We need the lower half of the clamp that holds a quadcopter's four arms. Datum is the frame's centre, x across and y along.

The arms lie on top of it along the diagonals. They are 24 mm wide and 10 mm thick, with a second plate above them. Up to 37 mm from the centre they are only 14 mm wide, and a 6 mm slot, open towards the centre, forks each root round the electronics screw on its diagonal. M4 screws come up from below on each diagonal at 32.5 and 67.5 mm from the centre, and at (±26, 0) through a block between the arms. Four screws with 5.7 mm heads at (±15.25, ±15.25) hold electronics to the upper plate and must be reachable from below.

Payload hangs from M3 threads at (0, ±31), (15.25, 31) and (−15.25, −31), with 90 N in all. Each arm lifts 60 N at 322.5 mm from the centre. Used outdoors, in drizzle. 400 a year.

The plate must back up each arm well past its outer screw and weigh little. I rout it from 4 mm carbon-epoxy sheet, which needs no mould.

It is 124 mm wide, so on an arm's centre line the support runs to 88 mm from the centre, 20 mm beyond the outer screw. Four rounded lobes follow the arms. Between them, two windows with edges in line with the arms' edges remove laminate that has no arm on it.

The ten clamp holes are 4.2 mm. Four 6 mm holes let the 5.7 mm heads and a driver through. The payload threads are press nuts in 4.2 mm seats, 0.4 mm under their knurl. Their flanges lie on the upper face, so the payload pulls them against the plate. If it hangs from two of them, each takes 45 N. There are also a 5 mm centre hole and two 2.7 mm holes on the centre line.

The model, in build123d:

```python
"""Bottom plate."""

import math
from build123d import *

BOTTOM_T = 4
PRESS_NUT = {3: (4.6, 1.8, 7, 1.2), 4: (5.8, 3, 8, 2)}  # over the knurl, shank length, flange, flange height
M25_HOLE = 2.7
M4_HOLE = 4.2
KNURL_BITE = 0.4
M3_SEAT, M4_SEAT = (round(PRESS_NUT[d][0] - KNURL_BITE, 1) for d in (3, 4))
ARM_ANGLES = (45, 135, 225, 315)
ARM_W = 24
CLAMP_R = (32.5, 67.5)
KEY_SCREW_X = 26
BODY_HALF_W, CLAMP_HALF_L, CLAMP_LOBE_R = 62, 50, 5.5
ARM_EDGE_Y = ARM_W / 2 * math.sqrt(2)  # where an arm's edge crosses the centre line
WINDOW_X, WINDOW_R = (36.5, 53), 2.5
CENTRE_HOLE = 5
STACK = 30.5  # flight controller pattern, M3
STACK_ACCESS = 6
ACCESSORY_PITCH = 62  # M3 payload threads
BELLY_NUTS = [(s * x, s * ACCESSORY_PITCH / 2) for s in (1, -1) for x in (0, STACK / 2)]  # nuts between the arms
BELLY_HOLES = [(0, 39), (0, -46)]
OUTLINE_R = 3


def both_sides(*points):
    return [(side * x, y) for x, y in points for side in (1, -1)]


def on_arms(*radii):
    return [(r * math.cos(math.radians(a)), r * math.sin(math.radians(a))) for r in radii for a in ARM_ANGLES]


KEY_SCREWS = both_sides((KEY_SCREW_X, 0))
CLAMP_SCREWS = on_arms(*CLAMP_R) + KEY_SCREWS


def rounded(corners):
    """A face through corners (x, y, radius)."""
    with BuildSketch(mode=Mode.PRIVATE) as sketch:
        points = [c[:2] for c in corners]
        turn = sum(a[0] * b[1] - a[1] * b[0] for a, b in zip(points, points[1:] + points[:1]))
        Polygon(*(points if turn > 0 else points[::-1]), align=None)
        for x, y, radius in corners:
            if radius:
                fillet(sketch.vertices().sort_by_distance((x, y, 0))[0], radius)
    return sketch.sketch


def across(half):
    """Corners of the +x half, and their images in x."""
    return half + [(-x, y, r) for x, y, r in reversed(half) if x]


def along(half):
    """Corners of the +y half, and their images in y."""
    return half + [(x, -y, r) for x, y, r in reversed(half) if y]


def cut_pair(corners):
    """Cuts an opening on each side of the centre line."""
    for side in (1, -1):
        add(rounded([(side * x, y, r) for x, y, r in corners]), mode=Mode.SUBTRACT)


def drill(places, diameter):
    with Locations(*places):
        Circle(diameter / 2, mode=Mode.SUBTRACT)


def square(pitch, y=0):
    return both_sides((pitch / 2, y + pitch / 2), (pitch / 2, y - pitch / 2))


def clamp_lobe(end):
    return (BODY_HALF_W, end * (BODY_HALF_W + ARM_EDGE_Y), CLAMP_LOBE_R)


def cut_clamp_windows():
    cut_pair(along([(x, x - ARM_EDGE_Y, WINDOW_R) for x in WINDOW_X]))


with BuildPart() as plate:
    with BuildSketch():
        add(rounded(across(along([(CLAMP_HALF_L - ARM_EDGE_Y, CLAMP_HALF_L, OUTLINE_R), clamp_lobe(1)]))))
        cut_clamp_windows()
        drill(CLAMP_SCREWS, M4_HOLE)
        drill(square(STACK), STACK_ACCESS)
        drill([(0, 0)], CENTRE_HOLE)
        drill(BELLY_NUTS, M3_SEAT)
        drill(BELLY_HOLES, M25_HOLE)
    extrude(amount=BOTTOM_T)

result = plate.part
```
